Two tail panels lean together at 36.7° from level and meet at the aircraft's highest point. This part ends the right one. x runs down the panel from the meeting point, y aft from the leading edge there, z outward from the panel's middle plane; mm.

- Mates with its mirror image on the upright middle plane.
- Panel begins at x 30: leading edge at y −8.5, hinge line at y 60, 13 thick at most.
- Spar: 8 across, on the middle plane, from (12, 21), running 14° forward.
- A bent 5.9 rod leaves the spar and crosses into the other one. It carries the bending.
- Two straps, 10 wide and 1.5 thick, at y 33 and 52, lie against z −3 on the inner side; each has a 2.2 tapping screw at x 16.
- Load: about 50 N, pressing the two ribs together or pulling them apart.
- 50 a year, outdoors.

With the rod taking the bending, this end piece only has to carry 50 N, close the panel and hold four features at odd angles. Printed PA12 does that without set-ups.

The body continues the panel's section up to the mitre, which is set back 0.1 mm so that the two ribs meet without forcing. An 8.2 mm hole takes the spar and its bond, and runs on straight through the mitre. A curved 6.5 mm channel branches off it and follows the rod through its bend, with at least 0.3 mm all round, so the rod bears in the spars and not on plastic. Closed all the way, the channel would leave a lip of only about 0.4 mm beneath it at the mitre, and printed PA12 needs 0.7 or more. So it is open through the underside, 6 mm wide, over the first 1.5 mm from the mitre; where the lip begins, it is 1.2 mm thick.

Underneath, two flat seats 10.6 mm wide sink the straps into the surface and stop them from turning. Each has a 1.7 mm pilot hole, 6 mm deep, for the screw to cut its own thread. Screws here are undone only when the tail's halves come apart, so inserts would add nothing.

The model, in CadQuery:

```python
"""Right apex rib, built as the left one and mirrored: the brief's x runs toward -X here, and its y 0 lies at Y 1366."""

from math import atan2, cos, degrees, hypot, radians, sin, tan
import cadquery as cq

GLUE = 0.1  # bond line
BOOM_X, BOOM_Z = 710, 360
APEX_Z = 889
TAIL_SLOPE = degrees(atan2(APEX_Z - BOOM_Z, BOOM_X))
TAIL_LENGTH = hypot(APEX_Z - BOOM_Z, BOOM_X)
TAIL_NOSE = (1366, 1114)  # leading edge at the apex and at the boom
TAIL_HALF = (6.2, 10.8)  # half thickness at the apex and at the boom
TAIL_HINGE_Y, TAIL_SWEEP, TAIL_HINGE_HALF = 1430, 7, 4.5
FLAP_TAPER = 3.7
TAIL_CORE = (30, 858)
TAIL_SPAR = ((12, 1387), (873, 1166))
TAIL_SPAR_D = 8
APEX_JOINER, APEX_JOINER_R = (5.9, 55), 16  # diameter and each leg's length from the corner; radius of its bend
APEX_SLOT = (6, 1.5)  # opens the joiner's channel underneath: width, and length from the mitre
APEX_PLATE_Y = (1399, 1418)
APEX_PLATE_WIDTH = 10
APEX_SEAT_Z, APEX_SCREW_X, APEX_PLATE_END = -3, 16, 22
SMALL_PILOT = 1.7


def sind(angle):
    return sin(radians(angle))


def cosd(angle):
    return cos(radians(angle))


def tand(angle):
    return tan(radians(angle))


def between(a, b, part):
    return a + (b - a) * part


def kinked(d, reach, angle, radius, corner, first, second):
    """A rod with one bend; its legs meet at the corner, the first arriving and the second leaving the given ways."""
    short = radius * tand(angle / 2)
    path = (
        cq.Workplane(cq.Plane(corner, xDir=first, normal=first.cross(second)))
        .moveTo(-reach, 0)
        .lineTo(-short, 0)
        .tangentArcPoint((short * cosd(angle), short * sind(angle)), relative=False)
        .lineTo(reach * cosd(angle), reach * sind(angle))
    )
    return cq.Workplane(cq.Plane(corner - first * reach, normal=first)).circle(d / 2).sweep(path)


def tail_poles(x):
    """The Bezier curve of half a section of the fixed part, as (y, z)."""
    nose, half = (between(*pair, x / TAIL_LENGTH) for pair in (TAIL_NOSE, TAIL_HALF))
    chord = TAIL_HINGE_Y - x * tand(TAIL_SWEEP) - nose
    return [(nose, 0), (nose, 0.8 * half), (nose + 0.25 * chord, 1.35 * half), (nose + 0.6 * chord, TAIL_HINGE_HALF + 0.4 * chord * tand(FLAP_TAPER)), (nose + chord, TAIL_HINGE_HALF)]


def tail_body(start, end):
    """The fixed part between two stations."""
    sections = []
    for x in (start, end):
        outer = tail_poles(x)
        inner = [(y, -z) for y, z in reversed(outer)]
        sections.append(cq.Workplane("YZ", origin=(x, 0, 0)).bezier(outer).lineTo(*inner[0]).bezier(inner).wire().val())
    return cq.Workplane(obj=cq.Solid.makeLoft(sections, True))


TAIL_SPAR_START = cq.Vector(*TAIL_SPAR[0], 0)
TAIL_SPAR_WAY = (cq.Vector(*TAIL_SPAR[1], 0) - TAIL_SPAR_START).normalized()
APEX_ACROSS = cq.Vector(cosd(TAIL_SLOPE), 0, sind(TAIL_SLOPE))  # square to the mitre
APEX_UP = cq.Vector(-sind(TAIL_SLOPE), 0, cosd(TAIL_SLOPE))
APEX_RISE = APEX_ACROSS * (2 * TAIL_SPAR_WAY.dot(APEX_ACROSS)) - TAIL_SPAR_WAY  # up the right spar
APEX_BEND = degrees(APEX_RISE.getAngle(TAIL_SPAR_WAY))
APEX_KINK = TAIL_SPAR_START - TAIL_SPAR_WAY * (TAIL_SPAR_START.x / TAIL_SPAR_WAY.x)
APEX_SAG = APEX_JOINER_R * (1 / cosd(APEX_BEND / 2) - 1)  # from the corner of the joiner's legs to the middle of its bend
APEX_MIDDLE = APEX_KINK + (TAIL_SPAR_WAY - APEX_RISE).normalized() * APEX_SAG


def make_left_apex_rib():  # mitred against its twin, with seats underneath for the plates that keep them together
    beyond_mitre = (
        cq.Workplane(cq.Plane((GLUE, 1400, 0), xDir=(0, 1, 0), normal=APEX_ACROSS))
        .rect(200, 100)
        .extrude(-50)
    )
    spar = (
        cq.Workplane(cq.Plane(TAIL_SPAR_START, xDir=(0, 0, 1), normal=TAIL_SPAR_WAY))
        .circle(TAIL_SPAR_D / 2 + GLUE)
        .extrude(100, both=True)
    )
    joiner = kinked(APEX_JOINER[0] + 0.6, APEX_JOINER[1], APEX_BEND, APEX_JOINER_R, APEX_KINK, APEX_RISE, TAIL_SPAR_WAY)
    # a lip under the channel would be too thin to print here
    slot = (
        cq.Workplane(cq.Plane(APEX_MIDDLE, xDir=APEX_ACROSS, normal=APEX_UP))
        .rect(2 * (APEX_SLOT[1] + GLUE), APEX_SLOT[0])
        .extrude(-10)
    )
    seats = (
        cq.Workplane("XY", origin=(0, 0, APEX_SEAT_Z))
        .pushPoints([(0, y) for y in APEX_PLATE_Y])
        .rect(2 * APEX_PLATE_END + 6, APEX_PLATE_WIDTH + 0.6)
        .extrude(-10)
    )
    pilots = (
        cq.Workplane("XY", origin=(0, 0, APEX_SEAT_Z))
        .pushPoints([(APEX_SCREW_X, y) for y in APEX_PLATE_Y])
        .circle(SMALL_PILOT / 2)
        .extrude(6)
    )
    return (
        tail_body(-8, TAIL_CORE[0] - GLUE)
        .cut(beyond_mitre)
        .cut(spar)
        .cut(joiner)
        .cut(slot)
        .cut(seats)
        .cut(pilots)
    )


piece = make_left_apex_rib()

result = piece.mirror("YZ")
```
